Design the piece that turns an encoder's spindle with the motor shaft, one to one, while the two axes may lie slightly apart.

- Datum: the shoulder on the motor shaft. From it a tongue, 4 wide and 4.5 long, stands out of a 12 diameter end.
- The spindle, 10 across, faces it with an equal tongue at right angles. Its tip is at 8.5 and its shoulder at 13.
- As the motor warms, the shaft's end may move 0.2 toward the spindle or away from it; it must not push on it.
- No backlash: the encoder resolves 18 bits a turn.
- 4500 rpm; the torque is only the friction of two small bearings.
- The shaft reaches 110 °C. Little heat, and no current, should pass to the spindle.
- The bore round the spindle's end is 16 across.
- 5,000 a year.

Two crossed tongues and a small offset call for the middle piece of an Oldham coupling: a slot in each end, at right angles. PPS with 40% glass stays stiff at 110 °C, insulates, and slides on steel under this small torque.

Moulding alone would not hold the slots closely enough for zero backlash. The blank is moulded with slots 0.5 mm tight on each side, parted at its waist, and both slots are then milled to 4 mm, a push fit on the tongues. The moulded mouth leaves a 0.5 mm lead-in.

The piece is 12 mm long in a space of 13, with slots 4.5 mm deep. That leaves 0.5 mm at each end, so the shaft can move up to 1 mm toward the spindle before the slider is pinched. When the shaft draws back by 0.2 mm, each tongue still stands at least 3.3 mm deep in its slot. A web of 3 mm remains between the slots. The outside is 14 mm, which leaves 1 mm all round in the bore, and a 6 mm hole runs through.

CAD program (OpenSCAD, mm):

```openscad
/* Coupling slider. The middle of an Oldham coupling: a slot in each end, at right angles, milled to a push fit on its tongue so that the encoder has no backlash.
z = 0 is the end toward the motor, 0.5 from the shoulder on the shaft, and z runs toward the spindle. */

$fn = 96;

MOULD_DRAFT = 1;
LEAD_IN = 0.5;
TONGUE_W = 4;
TONGUE_L = 4.5;
SLIDER_D = 14;
SLIDER_BORE = 6;
SLIDER_L = 12;

eps = 0.01;

module body() {
    lean = SLIDER_L / 2 * tan(MOULD_DRAFT);
    rotate_extrude()
        polygon([
            [SLIDER_BORE / 2 + lean, 0],
            [SLIDER_D / 2 - lean, 0],
            [SLIDER_D / 2, SLIDER_L / 2],
            [SLIDER_D / 2 - lean, SLIDER_L],
            [SLIDER_BORE / 2 + lean, SLIDER_L],
            [SLIDER_BORE / 2, SLIDER_L / 2]
        ]);
}

// A slot along y, open at z = 0, with a lead-in at its mouth.
module slot() {
    mouth = TONGUE_W / 2 + LEAD_IN + eps;
    rotate([90, 0, 0])
        linear_extrude(2 * SLIDER_D, center = true)
            polygon([
                [-mouth, -eps],
                [mouth, -eps],
                [TONGUE_W / 2, LEAD_IN],
                [TONGUE_W / 2, TONGUE_L],
                [-TONGUE_W / 2, TONGUE_L],
                [-TONGUE_W / 2, LEAD_IN]
            ]);
}

difference() {
    body();
    slot();
    translate([0, 0, SLIDER_L])
        rotate([180, 0, 90])
            slot();
}
```
